This part joins a robot's drive wheel to its suspension, and one shape should serve both sides: 200 a year. Datum: the reducer's face on the axle line, outboard positive.

The reducer has a 50 mm pilot, 3 mm high, and four M5 threads on a 70 mm circle at 45°. The 15 mm axle runs in two 6202 bearings (35 × 11), starting at 3 and 27, with a 19 mm collar between. The wheel's rim starts at 24 and its web at 43; the tyre's middle is at 46. Two upright 12 mm rods stand 56 mm before and behind the axle, at 8, each with two ball bushes 19 × 28. A spring seat is screwed on with M5, 35 mm above the axle, at 10. Rubber buffers 73 mm before and behind, at 8, level with the axle, stop an 18 mm drop. The carrier also rises 10 mm, and beside the rods, 70 mm before and behind the axle, at 9, nuts hang 131 mm above the axle's rest height. Loads: 255 N upward and 187 N along the floor.

Bearings, reducer and rods must stay true to each other, so the carrier is one piece, milled from 6061 and anodised. It is symmetrical fore and aft and fits either side.

Pilot and both bearing seats are bored from the reducer's side in one setting. A 30 mm mouth leaves a 2.7 mm shoulder outside the outer bearing, with 0.3 mm of end play. The 46 mm boss ends at 41, 2 mm short of the wheel's web.

Two sleeves rise beside the spring to 116 mm above the axle, which puts the bush centres 68 mm apart. The 187 N at the floor then loads each lower bush with 187 × 176 ÷ 68.4 ÷ 2 = 241 N. The sleeves are 24 mm square, 4 mm deeper than the 20 mm plate, so that 2.5 mm of wall remains round each bush. A toe at each sleeve's foot lands on its buffer.

The model, in build123d:

```python
"""Wheel carrier.

The origin lies on the axle line at the reducer's face. z points outboard and y points up: here UP and REAR are only names for z and y.
"""

from build123d import *

SIDES = (-1, 1)
UP = (0, 0, 1)
REAR = (0, 1, 0)
STAND = (Align.CENTER, Align.CENTER, Align.MIN)
HANG = (Align.CENTER, Align.CENTER, Align.MAX)
PITCH = {3: 0.5, 4: 0.7, 5: 0.8, 6: 1, 10: 1.5}
CLEAR = {3: 3.4, 4: 4.5, 5: 5.5, 6: 6.6, 10: 10.5}
Z_UNDER = 67  # the buffers' feet, above the floor
WHEEL_D = 150
Z_AXLE = WHEEL_D / 2
CARRIER_X, CARRIER_T, CARRIER_BOSS, BOSS_D, CARRIER_PAD, CARRIER_CUP = 125, 20, 41, 46, 34, (10, 4)
SADDLE, SADDLE_THREAD, LEAD_IN = 35, 10, 0.4
PILOT_D, PILOT_H, FLANGE_PCD = 50, 3, 70  # reducer flange, 60 frame
BEARING_D = 35
BEARING_W = 11
COLLAR_W = 13
LIP_D = 30
END_PLAY = 0.3
OUTER_BEARING = PILOT_H + BEARING_W + COLLAR_W
SPACER_Z = OUTER_BEARING + BEARING_W
DROOP = 18
ROD_Y = 56
BUSH_D = 19
BUSH_SEAT = 18.98  # 19 M7: the press alone holds each bush, also in warm aluminium
SLEEVE_W, SLEEVE_TOP, TOE = 24, 116, (80, 11)
SLEEVE_PROUD, ROD_X = SLEEVE_W - CARRIER_T, CARRIER_X + CARRIER_T - SLEEVE_W / 2
BUFFER_H = 8
SLEEVE_FOOT = Z_UNDER + BUFFER_H + DROOP - Z_AXLE


def on(spot, out=UP):
    """The place of a piece whose z points out of a face."""
    return Plane(spot, z_dir=out).location


def at_level(spots, z, out=UP):
    return [on((x, y, z), out) for x, y in spots]


FLANGE_HOLES = [tuple(p.position)[:2] for p in PolarLocations(FLANGE_PCD / 2, 4, 45)]


def outline(corners):
    """A polygon; a corner (x, y, r) is rounded."""
    points = [c[:2] for c in corners]
    clockwise = sum((b[0] - a[0]) * (b[1] + a[1]) for a, b in zip(points, points[1:] + points[:1])) > 0
    with BuildSketch() as shape:
        Polygon(*(points[::-1] if clockwise else points), align=None)
        for x, y, r in (c for c in corners if len(c) == 3):
            fillet(shape.vertices().sort_by_distance((x, y))[0], r)
    return shape.sketch


def mirrored(half):
    """The corners of a whole outline from those of its +x half."""
    return [*half, *((-c[0], *c[1:]) for c in half[::-1])]


def block(xs, ys, zs, mode=Mode.ADD):
    with Locations((sum(xs) / 2, sum(ys) / 2, sum(zs) / 2)):
        Box(*(abs(b - a) for a, b in (xs, ys, zs)), mode=mode)


def rod(d, z0, z1, spots=((0, 0),), mode=Mode.ADD):
    with Locations(*at_level(spots, min(z0, z1))):
        Cylinder(d / 2, abs(z1 - z0), align=STAND, mode=mode)


def bore(d, z0, z1, spots=((0, 0),)):
    rod(d, z0, z1, spots, Mode.SUBTRACT)


def drill(places, d, depth):
    with Locations(*places):
        Cylinder(d / 2, depth, align=HANG, mode=Mode.SUBTRACT)


def tap(places, d, depth):
    """Blind threads, with the core hole three pitches deeper."""
    drill(places, d, depth)
    drill(places, d - PITCH[d], depth + 3 * PITCH[d])


def carrier_outline():
    """A pad for the reducer under the spring's saddle, and on each side a sleeve for a rod, with a toe that lands on a rubber buffer."""
    inside, outside, (toe, toe_h) = ROD_Y - SLEEVE_W / 2, ROD_Y + SLEEVE_W / 2, TOE
    return outline(mirrored([(CARRIER_PAD, -CARRIER_PAD, 8), (CARRIER_PAD, SLEEVE_FOOT, 9), (toe, SLEEVE_FOOT, 2), (toe, SLEEVE_FOOT + toe_h, 2),
                             (outside, SLEEVE_FOOT + toe_h, 9), (outside, SLEEVE_TOP, 2), (inside, SLEEVE_TOP, 2), (inside, SADDLE, 9)]))


def sleeve_mouths(z, out):
    return [on((s * ROD_Y, z, ROD_X - CARRIER_X), out) for s in SIDES]


with BuildPart() as part:
    extrude(Plane.XY.offset(-SLEEVE_PROUD) * carrier_outline(), amount=SLEEVE_W)
    between = ROD_Y - SLEEVE_W / 2
    block((-between, between), (-CARRIER_PAD, SLEEVE_TOP), (-SLEEVE_PROUD, 0), Mode.SUBTRACT)  # the reducer's face
    rod(BOSS_D, 0, CARRIER_BOSS)
    bore(PILOT_D, 0, PILOT_H)
    bore(BEARING_D, 0, SPACER_Z + END_PLAY)
    bore(LIP_D, 0, CARRIER_BOSS)
    drill(sleeve_mouths(SLEEVE_TOP, REAR), BUSH_SEAT, SLEEVE_TOP - SLEEVE_FOOT)
    mouths = [e for e in part.edges().filter_by(GeomType.CIRCLE)
              if (round(2 * e.radius), round(e.arc_center.Z)) in ((PILOT_D, 0), (BEARING_D, PILOT_H), (BUSH_D, ROD_X - CARRIER_X))]
    chamfer(mouths, LEAD_IN)
    bore(CLEAR[5], 0, CARRIER_T, FLANGE_HOLES)
    bore(CARRIER_CUP[0], CARRIER_T - CARRIER_CUP[1], CARRIER_T, FLANGE_HOLES)
    tap([on((0, SADDLE, CARRIER_T / 2), REAR)], 5, SADDLE_THREAD)

result = part.part
```
